- Closes the gap between two hoops of a ball-catching net, above a launcher's head. When the head is raised, a player pulls this piece off by hand.
- Datum: the height at which the hoops begin to bend, z = 0.
- Hoops: upright tubes 224 mm apart between centres, in cloth sleeves 14.3 mm across. Above z = 0 they bend forward by 64 degrees on a 150 mm radius, then run straight.
- Above the bend a fixed mesh fills the gap.
- The head's top is at z = -55 when lowered and level; the opening for it must stay free. The head stands in front of the hoops; only its neck passes between them, and the neck's top is then at z = -111.
- Stops 2.7 g, 40 mm balls from the front; the player should see through.
- Folded and pulled off often.
- 2,000 a year.

It has to bend with the hoops, let the player see through and stop a very light ball, so it is a strip of knitted polyester mesh. A stiff panel would need forming and wouldn't fold away with the net.

The strip lies on the rear of the sleeves, outside the net, where a hand can reach it. Balls push it away from the hoops there, so its fastening must hold them, but they are light. At 230 mm wide it reaches 3 mm past each hoop's centre, which gives hook-and-loop tape a seat along both sides; it pulls off without tools.

Its lower edge hangs 43 mm below the start of the bend, 12 mm above the lowered, level head. The neck, which passes under this edge, is 68 mm below it, so a level head can rise by 60 mm before the strip must come off. From there it follows the bend and runs 20 mm beyond it, over the edge of the fixed mesh. That mesh lies level with the hoops' centres, so a slit of 7.4 - 0.5 = 6.9 mm stays between the two, too narrow for a ball. Laid flat it is 43 + 157.4 x 1.117 + 20 = 239 mm long.

The laser cuts it flat and fuses the cut threads.

The model, in CadQuery:

```python
"""Window panel. The mesh above the head. It is pulled off when the head is raised by more than 60; the hook-and-loop tape along its sides isn't drawn.
The origin is the middle of the lower edge, 43 below the start of the bend; X runs up, Y forward and Z across."""

import math
import cadquery as cq

FRAME_D = 12.7
HOOP_Y, HOOP_Z = 112, 662
HOOP = (456, 64, 150, 300, (13, 53))  # first leg, bend, its radius, last leg, bolt holes
CLOTH = 0.5
TAPE = 20
SLEEVE_PLAY = 0.3
WINDOW_Z1 = 1075


def polar(radius, angle, about=(0, 0)):
    return about[0] + radius * math.cos(math.radians(angle)), about[1] + radius * math.sin(math.radians(angle))


def sleeve_radius(d, play=SLEEVE_PLAY):
    return d / 2 + play + CLOTH


SLEEVE_R = sleeve_radius(FRAME_D)
KNEE_Z = HOOP_Z + HOOP[0]
WINDOW_OFF, WINDOW_HALF = SLEEVE_R + CLOTH / 2, HOOP_Y + 3  # it lies on the outside of the hoops' sleeves
WINDOW_PANEL = (KNEE_Z - WINDOW_Z1, HOOP[1], HOOP[2] + WINDOW_OFF, TAPE)

first, angle, radius, last = WINDOW_PANEL
centre = (first, radius)
outer, inner = radius + CLOTH / 2, radius - CLOTH / 2
outer_end = polar(outer, angle - 90, centre)
inner_end = polar(inner, angle - 90, centre)

panel = (
    cq.Workplane("XY")
    .workplane(offset=-WINDOW_HALF)
    .moveTo(0, -CLOTH / 2)
    .lineTo(first, -CLOTH / 2)
    .threePointArc(polar(outer, angle / 2 - 90, centre), outer_end)
    .lineTo(*polar(last, angle, outer_end))
    .lineTo(*polar(last, angle, inner_end))
    .lineTo(*inner_end)
    .threePointArc(polar(inner, angle / 2 - 90, centre), (first, CLOTH / 2))
    .lineTo(0, CLOTH / 2)
    .close()
    .extrude(2 * WINDOW_HALF)
)

result = panel
```
